This part lies between a saddle and a sprung table that carries a soldering iron. Datum: centre of the carriage under the saddle, at the saddle's top face; Y points away from the tip.

From below come two 3 mm dowels at X ±15, Y −14, and M2.5 threads at X ±15, Y 13.5. Four M3 screws at X ±8, Y ±7.5 pass through part and 5 mm saddle into a carriage with 3 mm of thread.

On top goes a guide rail along Y, 9 × 40 mm, centred at Y 1, foot at Z 4, M3 screws at Y −9 and 11. Its carriage is 20 mm wide and clears the rail's foot by 2 mm. The table's underside is at Z 9.3.

A 3 mm pin hangs from the table to Z 2.3, at Y −46, moving 2.5 mm forward and 5 mm back. House a spring behind it, 6 mm outside, 20 mm long with the pin at Y −46, pushing it forward with 3 N. Forward travel ends here. 400 a year.

Everything on top runs along Y, so the part is a 9 mm plate of 6061-T6, milled from above and anodised. It is 40 mm wide and 75 mm long, tapering to 20 mm at the front, where only the spring needs room.

A 23 mm channel, open at the rear, clears the carriage. Its floor is at Z 5, with a 9.05 mm groove 1 mm deeper to align the rail. The M3 heads sink 2.5 mm, so they stand at Z 5.5, 0.5 mm under the carriage.

The spring lies in a closed nest 6.4 mm wide and 22.5 mm long. Cross slots at its corners let a round cutter leave flat ends. A 4 mm slot runs 1 mm deeper for the pin, which then reaches below the spring and pushes it squarely. The slot's front end, at Y −50, stops the pin after 2.5 mm.

The part in CadQuery (millimetres):

```python
"""Slide bed."""

import cadquery as cq

CLEAR = {2.5: 2.9, 3: 3.4}  # clearance holes
EDGE = 0.4  # broken edges
SLIP = 0.03  # a reamer so much over size takes stock shaft, tube or dowel
RAIL_W = 9
RAIL_PITCH = 20
SHORT_RAIL_L = 40
RAIL_GROOVE, RAIL_SINK = RAIL_W + 0.05, 1  # each rail lies in a groove that lines it up
LONG_CARRIAGE = (39.9, 29.9, 16)  # MGN9H: overall, steel body, holes along the rail
CARRIAGE_ACROSS = 15
ROW = 15  # dowels and M2.5 screws are 30 across


def four(x, y):
    return [(-x, -y), (x, -y), (x, y), (-x, y)]


def pair(x, y):
    return [(-x, y), (x, y)]


def rail_holes(length):
    count = round(length / RAIL_PITCH)
    return [RAIL_PITCH * (k - (count - 1) / 2) for k in range(count)]


SLIDE_W = 40
SADDLE_HOLES = four(LONG_CARRIAGE[2] / 2, CARRIAGE_ACROSS / 2)
BED_SCREWS, BED_DOWELS = pair(ROW, 13.5), pair(ROW, -14)
PLATE_REAR, PLATE_SHOULDER, PLATE_NOSE, NOSE_W, PLATE_R, SHOULDER_R = 18, -32, -57, 20, 2, 10
BED_Y = 3
BED_T = 9
BED_FLOOR = 4
CHANNEL_W, CHANNEL_FRONT, CHANNEL_FLOOR, POCKET_R = 23, -22.5, BED_FLOOR + RAIL_SINK, 3.5
BED_SINK_D, BED_SINK, SMALL_SINK_D, SMALL_SINK = 5.8, 2.5, 5, 3
SHORT_RAIL_Y = 1
SHORT_RAIL_HOLES = [(0, SHORT_RAIL_Y + y) for y in rail_holes(SHORT_RAIL_L)]
PIVOT_Y = 0.5
HEIGHT_DOWN, HEIGHT_UP = 2.5, 5
SPRING_PIN_D = 3
SPRING_PIN_Y = -46.5
NEST_W, NEST_L, NEST_DEPTH, NEST_RELIEF = 6.4, 22.5, 6.1, 3.2
NEST_FRONT = PIVOT_Y + SPRING_PIN_Y + SPRING_PIN_D / 2 - HEIGHT_DOWN
NEST_FLOOR = BED_T - NEST_DEPTH
PIN_WAY_W, PIN_WAY_DEPTH = 4, 1  # the pin reaches under the spring, so that it bears square
PIN_WAY_FRONT, PIN_WAY_L = NEST_FRONT - SPRING_PIN_D, HEIGHT_DOWN + HEIGHT_UP + PIN_WAY_W


def plate(thickness, y=0):
    """The tapered outline that bed and table share."""
    half = [(SLIDE_W / 2, PLATE_REAR + y), (SLIDE_W / 2, PLATE_SHOULDER + y), (NOSE_W / 2, PLATE_NOSE + y)]
    return (
        cq.Workplane("XY")
        .polyline(half[::-1] + [(-u, v) for u, v in half])
        .close()
        .extrude(thickness)
        .edges("|Z and (not (<Y or >Y))")
        .fillet(SHOULDER_R)
        .edges("|Z and (<Y or >Y)")
        .fillet(PLATE_R)
    )


def open_pocket(width, front, floor):
    """A pocket that runs out at the rear of bed or table."""
    return (
        cq.Workplane("XY", origin=(0, front, floor))
        .box(width, 3 * PLATE_REAR, BED_T, centered=(True, False, False))
        .edges("|Z")
        .fillet(POCKET_R)
    )


def spring_nest(floor):
    """A cross slot at each end leaves the spring a flat seat."""
    middle = cq.Workplane("XY", origin=(0, NEST_FRONT + NEST_L / 2, floor))
    reliefs = middle.rarray(1, NEST_L - NEST_RELIEF, 1, 2).slot2D(NEST_W + NEST_RELIEF, NEST_RELIEF).extrude(BED_T)
    return middle.rect(NEST_W, NEST_L).extrude(BED_T).union(reliefs)


def pin_way(floor):
    return (
        cq.Workplane("XY", origin=(0, PIN_WAY_FRONT + PIN_WAY_L / 2, floor))
        .slot2D(PIN_WAY_L, PIN_WAY_W, 90)
        .extrude(BED_T)
    )


bed = (
    plate(BED_T, BED_Y)
    .faces(">Z")
    .edges()
    .chamfer(EDGE)
    .cut(open_pocket(CHANNEL_W, CHANNEL_FRONT, CHANNEL_FLOOR))
    .cut(open_pocket(RAIL_GROOVE, CHANNEL_FRONT, BED_FLOOR))
    .cut(spring_nest(NEST_FLOOR))
    .cut(pin_way(NEST_FLOOR - PIN_WAY_DEPTH))
)
bed = (
    bed.copyWorkplane(cq.Workplane("XY", origin=(0, 0, CHANNEL_FLOOR)))
    .pushPoints(SADDLE_HOLES)
    .cboreHole(CLEAR[3], BED_SINK_D, BED_SINK)
)
bed = (
    bed.copyWorkplane(cq.Workplane("XY", origin=(0, 0, BED_T)))
    .pushPoints(BED_SCREWS)
    .cboreHole(CLEAR[2.5], SMALL_SINK_D, SMALL_SINK)
    .pushPoints(SHORT_RAIL_HOLES)
    .hole(3)
    .pushPoints(BED_DOWELS)
    .hole(3 + SLIP)
)

result = bed
```
